In a toy's remote two AA cells lie side by side, one turned end for end. At the lower end of their bay a single piece must join them in series. Measure from the midpoint between the cells' axes: x across, y toward the battery door, in mm.
- Cell axes at x ±7.5. One cell touches with its plus cap; under the other a coil spring, 5.5 across, is soldered on.
- The bay is 30 wide from y −3 upward; below that its sides slope in, to 21.4 at the floor. Its floor lies at y −7.3, is 1.2 thick and has slots of 2.96 × 0.48 at x ±7.5.
- Both side walls have a groove 0.65 deep and 0.54 wide, from y −3 upward.
- Current 40 mA at 3 V.
- It is pushed in by hand from the door's side and must stay when cells are changed.
- 100,000 a year.

Forty milliamps ask almost nothing of the metal, so handling and soldering decide. Brass strip of 0.5 mm is stiff enough to stand across the bay, blanks cleanly, and takes the nickel that keeps the contact faces bright and solderable.

The piece stays flat, so one blanking die makes it and there is no bend to hold to an angle. It is 31.2 mm wide, and its ends run in the grooves of the side walls, which hold it upright at the end of the bay. The upper corners are cut off.

Two tags, 3 mm wide, press into the floor's slots until their shoulders rest on the floor. Just beyond the floor each tag widens to 3.6 mm, and these barbs catch behind it. The tags taper to 2.4 mm at the tip, so both find their slots together.

The part in FreeCAD (millimetres):

```python
"""Bridge contact."""

import FreeCAD as App
import Part
from FreeCAD import Vector

CELL_X = 7.5
CELL_BAY = (15, 24, 79)
CONTACT_T = 0.5


def both(half):
    """A symmetric outline from its right half."""
    return (*half, *((-p[0], *p[1:]) for p in reversed(half) if p[0]))


def flat(path):
    """The outline as a face in x and y."""
    points = [Vector(u, v, 0) for u, v in path]
    return Part.Face(Part.makePolygon(points + points[:1]))


TAG = ((1.2, -11.8), (1.4, -10.2), (1.8, -8.6), (1.5, -8.6), (1.5, -7.3), (3, -7.3), (4.5, -4))  # half of it; its barbs catch behind the bay's floor
BRIDGE_OUTLINE = both(((CELL_X - 4.5, -3), *((CELL_X - u, v) for u, v in TAG[::-1]), *((CELL_X + u, v) for u, v in TAG), (CELL_X + 4.5, -3),
                       (CELL_BAY[0] + 0.6, -3), (CELL_BAY[0] + 0.6, 2.5), (CELL_BAY[0] - 0.2, 3.3)))

contact = flat(BRIDGE_OUTLINE).extrude(Vector(0, 0, CONTACT_T))

result = contact
Part.show(result)
```
